The outer skirt of a track robot's fender would rattle if nothing held it off the plate behind. This part keeps the two apart at a fixing point.

- Skirt: 2 mm sheet with a 5.5 mm hole.
- Plate: 3 mm sheet with an M5 thread on the same axis. The gap between the facing surfaces is 18 mm.
- The inside of a moving rubber belt passes 24 mm from the axis at the nearer of the two places on each side; keep at least 10 mm from it.
- Load: the clamping force of an M5 screw, about 3 kN, plus 30 N sideways from a 2 kg fender at 3 g shared by two.
- Outdoors, wet and muddy.
- Two for each fender, 120 a year.

What fills an 18 mm gap round an M5 screw is a sleeve, so the free choices are its diameter and material. I turn it from 6061 bar, drill it 5.5 mm and face it to 18 mm; anodising protects it from mud.

The outside is 16 mm. That gives the thin skirt a broad seat and leaves 24 − 8 = 16 mm to the moving belt. The ring's area is π/4 × (16² − 5.5²) = 177 mm², so 3 kN of clamping gives only 17 MPa, and the 30 N from the side hardly counts.

Both ends have 0.3 mm chamfers inside and out, so no burr holds the sleeve off its seat. It is the same either way round.

CAD program (CadQuery, mm):

```python
"""Fender stay."""

import cadquery as cq

CLEAR = {5: 5.5}
SHEET = 2
FENDER_OUT = 350
STAY_D = 16
TRACK_PLATE_X = 327
TRACK_PLATE_T = 3


def sleeve_section(bore, outside, length, c=0.3):
    return [(bore / 2 + c, 0), (outside / 2 - c, 0), (outside / 2, c), (outside / 2, length - c), (outside / 2 - c, length),
            (bore / 2 + c, length), (bore / 2, length - c), (bore / 2, c)]


def sleeve(bore, outside, length):
    return (
        cq.Workplane("XZ")
        .polyline(sleeve_section(bore, outside, length))
        .close()
        .revolve(360, (0, 0, 0), (0, 1, 0))
    )


FENDER_STAY = (CLEAR[5], STAY_D, FENDER_OUT - SHEET - TRACK_PLATE_X - TRACK_PLATE_T)


def make_fender_stay():
    return sleeve(*FENDER_STAY)


result = make_fender_stay()
```
